Design the lid that closes the top of the robot's screen column. It sits at 1.77 m, where tall visitors look down on it and put a hand on it; 200 a year.

Measure from the column's rear face and its centre plane. The column is 70 mm wide and 85 mm deep, with 1.5 mm steel covers at the front and sides. Their upper edges are level with a steel seat that has two M3 threads, 21 mm from the rear and 19 mm to either side.

The glass screen enters from the front and ends 42 mm from the rear. It is 4 mm thick, centred; on the right, seen from above with the column's rear at the top, its bonded layers reach 5.7 mm from the centre plane. The glass stands 3 mm above the covers, and the cap's top should be level with it. Steel must never touch the glass, which may shift by about 1 mm. The cap comes off for repairs.

Being level with the glass fixes the thickness: 3 mm. A flat S235 plate does it, laser-cut to the column's 70 x 85 mm outline with 3 mm corners.

The glass gets a slot open to the front. It keeps 1.5 mm to each side of the laminate, so it lies off centre, from 3.5 mm on the left to 7.2 mm on the right, and 2 mm behind the glass's edge. That covers the 1 mm of shift with some to spare.

The slot leaves two prongs, 31.5 and 27.8 mm wide, that reach 64 mm ahead of the screws. They rest on the covers' upper edges, so a hand pressing there doesn't bend them.

Two countersunk M3 screws hold it. Their 6.8 mm countersinks are 1.7 mm deep and leave 1.3 mm of steel below, so the top is flat to the touch. Tumbling takes the sharp edges off before the powder coat.

CAD program (build123d, mm):

```python
"""Column cap. The column's rear face lies at y = REAR, its centre plane at x = 0; z = 0 is the cap's underside."""

import math
from build123d import *

LENGTH = 782
REAR = LENGTH / 2
SIDES = (1, -1)  # right, left, seen from above with the rear at the top
SKIN_T, SKIN_R = 1.5, 1.5
SHEET_T = 3
CLEAR = {3: 3.4, 4: 4.5, 5: 5.5, 6: 6.6, 8: 9}
COUNTERSINK = {3: 6.8, 4: 9}
COLUMN_W, COLUMN_D = 70, 85
COLUMN_X, COLUMN_Y = COLUMN_W / 2, REAR - COLUMN_D
CAP_SCREW_X = 19
CAP_SCREW_Y = 370
GLASS_T, FILM_T, PANEL_T, REAR_SHEET_T = 4, 0.3, 1.4, 2
GLASS_END = 349
PANEL_X = GLASS_T / 2 + FILM_T
SCREEN_BACK = PANEL_X + PANEL_T + REAR_SHEET_T


def outline(corners):
    """The face inside a polygon with rounded corners."""
    spots, ends = [Vector(*c[:2]) for c in corners], []
    for k, corner in enumerate(corners):
        here = spots[k]
        back, on = (spots[k - 1] - here).normalized(), (spots[(k + 1) % len(spots)] - here).normalized()
        radius, half = corner[2] if len(corner) > 2 else 0, math.radians(back.get_angle(on)) / 2
        reach = radius / math.tan(half)
        crown = here + (back + on).normalized() * (radius / math.sin(half) - radius) if radius else None
        ends.append((here + back * reach, crown, here + on * reach))
    edges = []
    for (start, crown, end), (after, _, _) in zip(ends, ends[1:] + ends[:1]):
        if crown is not None:
            edges.append(Edge.make_three_point_arc(start, crown, end))
        if (after - end).length > 1e-6:
            edges.append(Edge.make_line(end, after))
    return Face(Wire(edges))


def panel(x0, y0, x1, y1, radius=0):
    return outline([(x0, y0, radius), (x1, y0, radius), (x1, y1, radius), (x0, y1, radius)])


with BuildPart() as cap:
    with BuildSketch():
        add(panel(-COLUMN_X, COLUMN_Y, COLUMN_X, REAR, SKIN_R + SKIN_T))
        add(panel(-GLASS_T / 2 - 1.5, COLUMN_Y - 10, SCREEN_BACK + 1.5, GLASS_END + 2, 1.5), mode=Mode.SUBTRACT)
    extrude(amount=SHEET_T)
    with Locations(*[(s * CAP_SCREW_X, CAP_SCREW_Y, SHEET_T) for s in SIDES]):
        CounterSinkHole(CLEAR[3] / 2, COUNTERSINK[3] / 2, counter_sink_angle=90)

result = cap.part
```
